Three push buttons for the left thumb of a toy remote control must each work a tact switch and return by themselves; 200,000 sets are made a year. Taking the middle between the two sticks and the underside of the 1.3 mm thick face as datum (x toward the pilot, y negative to the left, z up), the face has 9.2 mm holes at (−13.3, −28), (3.8, −25.2) and (20.3, −29.5), and 1.6 mm pegs hang from it at (−2.6, −34.6), (13.8, −31.8) and (32, −37). The switches' plungers end at z −9.0 under the holes and move 0.25 mm, and a wall of the case bounds the space at y −17.

Three loose caps would need three parts to place and something to hold each one. I join them in one ABS moulding: a spine, three bars with eyes for the pegs, and a thin arm from each bar to its cap. The pegs are headed over the eyes.

The caps are 8.5 mm across, 0.35 mm clear of their holes, and stand 1.3 mm above the face. They are hollow to avoid sink marks, but the stem is 2.4 mm thick where it meets the 1.5 mm top and may still leave a faint one there; if the first mouldings show it, the stem becomes a cross of 0.9 mm ribs. A stem inside each ends 0.3 mm above its switch, so tolerances never hold a switch down.

A full press is therefore 0.55 mm. The arms are 1.8 mm wide and 1.1 mm thick. The middle one is the shortest, with 4.85 mm free and the thumb 9.1 mm from its root. With the bar taken as rigid, it takes about 1.1 N to bend, and its root sees 1.1 × 9.1 / 0.36 = 28 MPa. That is below the yield of ABS, about 40 MPa; its life over many presses is to be tested.

The part in CadQuery (millimetres):

```python
"""Left buttons. Here z counts from the underside of the remote's case; the brief's datum, the underside of the face, lies at z 28.7."""

import math
import cadquery as cq

RIB_DRAFT = 0.6
SWITCH_HEIGHT = 4.3
SWITCH_GAP = 0.3
CASE_WALL = 1.3
CASE_FACE = 30
BUTTONS = [(-13.3, 28), (3.8, 25.2), (20.3, 29.5)]
BUTTON_D = 8.5
BUTTON_TOP = 31.3
TREE_BARS_X, TREE_SPINE_Y, TREE_WIDTH, TREE_THICK = (-2.6, 13.8, 32), 18.6, 1.8, 1.2
TREE_PEGS = [(-2.6, 34.6), (13.8, 31.8), (32, 37)]
TREE_PEG_D = 1.6
REMOTE_BOARD_Z = 14.4
REMOTE_BOARD_THICK = 1
REMOTE_BOARD_TOP = REMOTE_BOARD_Z + REMOTE_BOARD_THICK


def lean(height, draft):
    return abs(height) * math.tan(math.radians(draft))


def cone(at, d, z0, z1, draft):
    top = d / 2 - lean(z1 - z0, draft)
    return turned([(0, z0), (d / 2, z0), (top, z1), (0, z1)], at)


def sided(points, side):
    return [(x, side * y) for x, y in points]


def block(xs, ys, z0, z1):
    (x0, x1), (y0, y1) = sorted(xs), sorted(ys)
    return cq.Workplane("XY", origin=(x0, y0, z0)).box(x1 - x0, y1 - y0, z1 - z0, centered=False)


def span(size, middle=0):
    return middle - size / 2, middle + size / 2


def grown(limits, by):
    return limits[0] - by, limits[1] + by


def turned(profile, at=(0, 0)):
    """A profile of (radius, z) revolved about an upright axis."""
    return cq.Workplane("XZ", origin=(*at, 0)).polyline(profile).close().revolve(360, (0, 0), (0, 1))


FACE_UNDER = CASE_FACE - CASE_WALL

side = -1

low = FACE_UNDER - TREE_THICK
spots, bars = sided(BUTTONS, side), TREE_BARS_X
r = BUTTON_D / 2

tree = block(grown((bars[0], bars[-1]), TREE_WIDTH / 2), span(TREE_WIDTH, side * TREE_SPINE_Y), low, FACE_UNDER)
for (x, y), bar, (_, peg_y) in zip(spots, bars, TREE_PEGS):
    arm_end = side * max(abs(y) + TREE_WIDTH / 2, peg_y)
    tree = (
        tree.union(block(span(TREE_WIDTH, bar), (side * TREE_SPINE_Y, arm_end), low, FACE_UNDER))
        .union(block((x, bar), span(TREE_WIDTH, y), low, FACE_UNDER - 0.1))
        .union(turned([(0, low), (r, low), (r - 0.08, BUTTON_TOP - 0.7), (r - 1.4, BUTTON_TOP - 0.2), (0, BUTTON_TOP)], (x, y)))
        .cut(cone((x, y), BUTTON_D - 2.2, low, BUTTON_TOP - 1.5, 2))
        .union(cone((x, y), 2.2, REMOTE_BOARD_TOP + SWITCH_HEIGHT + SWITCH_GAP, BUTTON_TOP - 1, -RIB_DRAFT))
    )

pegs = cq.Workplane("XY", origin=(0, 0, low)).pushPoints(sided(TREE_PEGS, side))
tree = tree.union(pegs.circle(3.8 / 2).extrude(TREE_THICK))
tree = tree.cut(pegs.circle((TREE_PEG_D + 0.06) / 2).extrude(TREE_THICK))

result = tree
```
